Eight 4 mm panel jacks, in four pairs, need a housing on top of a machine's cover, where the operator plugs in three 24 V inkers and a sensor from the front. Each jack has an M8 bush, a head 11 mm across and a 13 mm nut, and reaches 18 mm behind its panel. Measured from the middle of a 22 mm cable hole in the flat, 5 mm thick cover, a column stands 70 mm to the left, and the cover's top ends 70 mm to the right and 20 mm behind. Two 3.4 mm holes for screws from below lie 59 mm to either side and 2 mm behind. Hands push and pull the plugs; the room is dry and at 18 to 28 °C. Plan for 150 a year.

This is a closed shell with a sloping face and bosses inside. At 150 a year an injection mould doesn't pay, and sheet metal would need several bends and a lid. Sintered PA12 gives it in one piece without tooling, tough enough for plugging, and it is painted.

The box is 132 mm wide, 42 mm deep and 59 mm high, open below over the cable hole. The walls are 3 mm thick. The front leans back by 10°, so the jacks look slightly up at the operator.

They stand in two rows of four, 28 mm apart sideways and 21 mm up the slope. That leaves room for fingers between the plugs and for a flat spanner on the 13 mm nuts inside. It comes up from below, and tightens the upper row before the lower jacks go in. A socket doesn't fit, as only 15 mm is left between the upper jacks' ends and the rear wall. The holes are 8.3 mm.

Two pillars, 10 mm thick, run from top to bottom at the ends. Tapping screws enter them from under the cover, so no screw shows, and the pillars prop the roof as well. The upper edges are rounded to 4 mm.

CAD program (CadQuery, mm):

```python
"""Inker box, in its place on the machine: the cable hole's middle is at x = 348, y = 572, the cover's top at z = 161, and the front looks toward -y."""

from math import cos, radians, sin, tan
import cadquery as cq


def slope(angle):
    return tan(radians(angle))


COVER_TOP = 161
INKER_X, INKER_Y, INKER_TOP, INKER_LEAN = (282, 414), (548, 590), 220, 10
INKER_FACE = cq.Plane(
    origin=(0, INKER_Y[0], COVER_TOP),
    xDir=(1, 0, 0),
    normal=(0, -cos(radians(INKER_LEAN)), sin(radians(INKER_LEAN))),
)
INKER_JACKS = [(u, v) for v in (16, 37) for u in range(306, 400, 28)]  # each pair stands side by side
INKER_SCREWS = [(289, 574), (407, 574)]


def form(t):
    lean = (INKER_TOP - t - COVER_TOP) * slope(INKER_LEAN)
    return (
        cq.Workplane("YZ", origin=(INKER_X[0] + t, 0, 0))
        .polyline([
            (INKER_Y[0] + t, COVER_TOP),
            (INKER_Y[1] - t, COVER_TOP),
            (INKER_Y[1] - t, INKER_TOP - t),
            (INKER_Y[0] + t + lean, INKER_TOP - t),
        ])
        .close()
        .extrude(INKER_X[1] - INKER_X[0] - 2 * t)
    )


screws = cq.Workplane("XY", origin=(0, 0, COVER_TOP)).pushPoints(INKER_SCREWS)
jacks = cq.Workplane(INKER_FACE).workplane(offset=-4).pushPoints(INKER_JACKS)

box = (
    form(0)
    .edges("not <Z").fillet(4)
    .cut(form(3))
    .union(screws.circle(10 / 2).extrude(INKER_TOP - 3 - COVER_TOP))
    .cut(screws.circle(2.3 / 2).extrude(12))
    .cut(jacks.circle(8.3 / 2).extrude(5))
)

result = box
```
